Between the two side beams of a drone's frame runs a level cross member that steadies the battery. Please design it.

Datum: the middle of its rear face; x sideways, y rearward, z up. The side beams' inner faces stand at x = ±160. Each offers two holes for M5 screws, at y = −10 and z = ±19, driven from outside. A battery guide lies on the rear face, held by M4 screws at x = ±33, z = 0. The vessel's wall stands 24 mm in front of the rear face. The main power cable passes from front to rear at x = −146, z = 0, in a grommet for a 20 mm hole.

The guide carries half of a 6 kg pack, up to 100 N in a hard climb. Wet, dusty, fertiliser about. Yearly need: 20,000.

The load is small: 100 N in the middle of 320 mm is 8 N m, about 1.5 MPa here. What matters is getting four end screws, a flat face and a cable hole into 24 mm of depth.

An extrusion does that in one profile, sawn to 320 mm. It is a channel 20 mm deep and 50 mm high, open to the front, with a 3 mm web as the rear face. Two solid corners carry 4.2 mm screw ports at z = ±19 along the whole length, so the ends only need tapping M5, 13 mm deep, with no brackets or welding. At least 2.4 mm of metal stays round each port.

The web takes rivet nuts for the guide, and between the corners it has 29 mm of clear height for the 20 mm cable hole. 6063-T6 extrudes such a shape easily; it is anodised after drilling.

CAD program (build123d, mm):

```python
"""Middle beam."""

import math
from functools import cache
from build123d import *

ADD = Mode.ADD
CUT = Mode.SUBTRACT
PITCH = {2: 0.4, 3: 0.5, 4: 0.7, 5: 0.8, 6: 1, 8: 1.25, 10: 1.5}  # ISO 261 coarse threads
TAP_DRILL = {2: 1.6, 3: 2.5, 4: 3.3, 5: 4.2, 6: 5, 8: 6.8, 10: 8.5}
BEAM_W = 25
FRAME_HALF = 185


def tan(angle):
    return math.tan(math.radians(angle))


def both_y(half):
    return [*half, *((p[0], -p[1], *p[2:]) for p in reversed(half) if p[1])]


def outline(corners, radius=0):
    """A sketch of a polygon with rounded corners; a third number gives a corner its own radius."""
    if sum(a[0] * b[1] - a[1] * b[0] for a, b in zip(corners, [*corners[1:], corners[0]])) < 0:
        corners = corners[::-1]
    with BuildSketch(mode=Mode.PRIVATE) as sketch:
        Polygon(*[c[:2] for c in corners], align=None)
        for corner in corners:
            if r := corner[2] if len(corner) > 2 else radius:
                fillet(sketch.vertices().sort_by_distance((*corner[:2], 0))[0], r)
    return sketch.sketch


def posts(spots, d, z0, z1, draft=1, mode=ADD, on=Location()):
    """Round bosses or cored holes, d across at z0, that narrow toward z1."""
    high, place = abs(z1 - z0), on.location if isinstance(on, Plane) else on
    with Locations(*[place * Pos(x, y, z0) * Rot(180 * (z1 < z0), 0, 0) for x, y in spots]):
        if draft:
            Cone(d / 2, d / 2 - high * tan(draft), high, align=(Align.CENTER, Align.CENTER, Align.MIN), mode=mode)
        else:
            Cylinder(d / 2, high, align=(Align.CENTER, Align.CENTER, Align.MIN), mode=mode)


def hole(at, along, d, depth, **more):
    return {"at": list(at), "along": list(along), "d": d, "depth": depth, **more}


def tapped(at, along, size, depth):
    return hole(at, along, TAP_DRILL[size], depth + 3 * PITCH[size], tap=size, tap_depth=depth)


def drilled(holes):
    """Drilled, tapped and reamed holes; threads are plain, at their major diameter."""
    cutters = []
    for h in holes:
        r, deep = h["d"] / 2, h["depth"]
        wide, length = h.get("tap", h.get("ream", h["d"])) / 2, h.get("tap_depth", deep - 0.5)
        mouth = [(h["countersink"] / 2, 0), (wide, h["countersink"] / 2 - wide)] if "countersink" in h else [(wide, 0)]
        step = [(wide, length), (r, length)] if wide > r else []
        section = Plane.XZ * outline([(0, 0), *mouth, *step, (r, deep), (0, deep + r / tan(59))])
        cutters.append(Plane(h["at"], z_dir=h["along"]) * revolve(section, Axis.Z, mode=Mode.PRIVATE))
    add(cutters, mode=CUT)


TRUNK_WAY = 146
TRUNK_HOLE = 20
MID_W, MID_H, MID_SCREW, MID_WEB = 20, 50, 19, 3
GUIDE_SCREW_X = 33


def nut_hole(at, along, depth=4):
    """The hole for a countersunk M4 rivet nut."""
    return hole(at, along, 6, depth, countersink=8)


MID_PROFILE = both_y([(0, MID_H / 2, 1), (-MID_W, MID_H / 2, 1), (-MID_W, MID_H / 2 - 3, 1), (-14.5, MID_H / 2 - 3, 1), (-14.5, 14.5, 4), (-MID_WEB, 14.5, 1)])  # channel with two screw bosses
MID_HOLES = [*(tapped((s * (FRAME_HALF - BEAM_W), -MID_W / 2, z * MID_SCREW), (-s, 0, 0), 5, 13) for s in (1, -1) for z in (1, -1)),
             *(nut_hole((s * GUIDE_SCREW_X, 0, 0), (0, -1, 0)) for s in (1, -1)), hole((-TRUNK_WAY, 0, 0), (0, -1, 0), TRUNK_HOLE, 5)]


@cache
def make_middle_beam():
    with BuildPart() as part:
        extrude(Plane.YZ * outline(MID_PROFILE), FRAME_HALF - BEAM_W, both=True)
        posts([(-MID_W / 2, z * MID_SCREW) for z in (1, -1)], TAP_DRILL[5], -FRAME_HALF, FRAME_HALF, 0, CUT, Plane.YZ)
        drilled(MID_HOLES)
    return part.part


result = make_middle_beam()
```
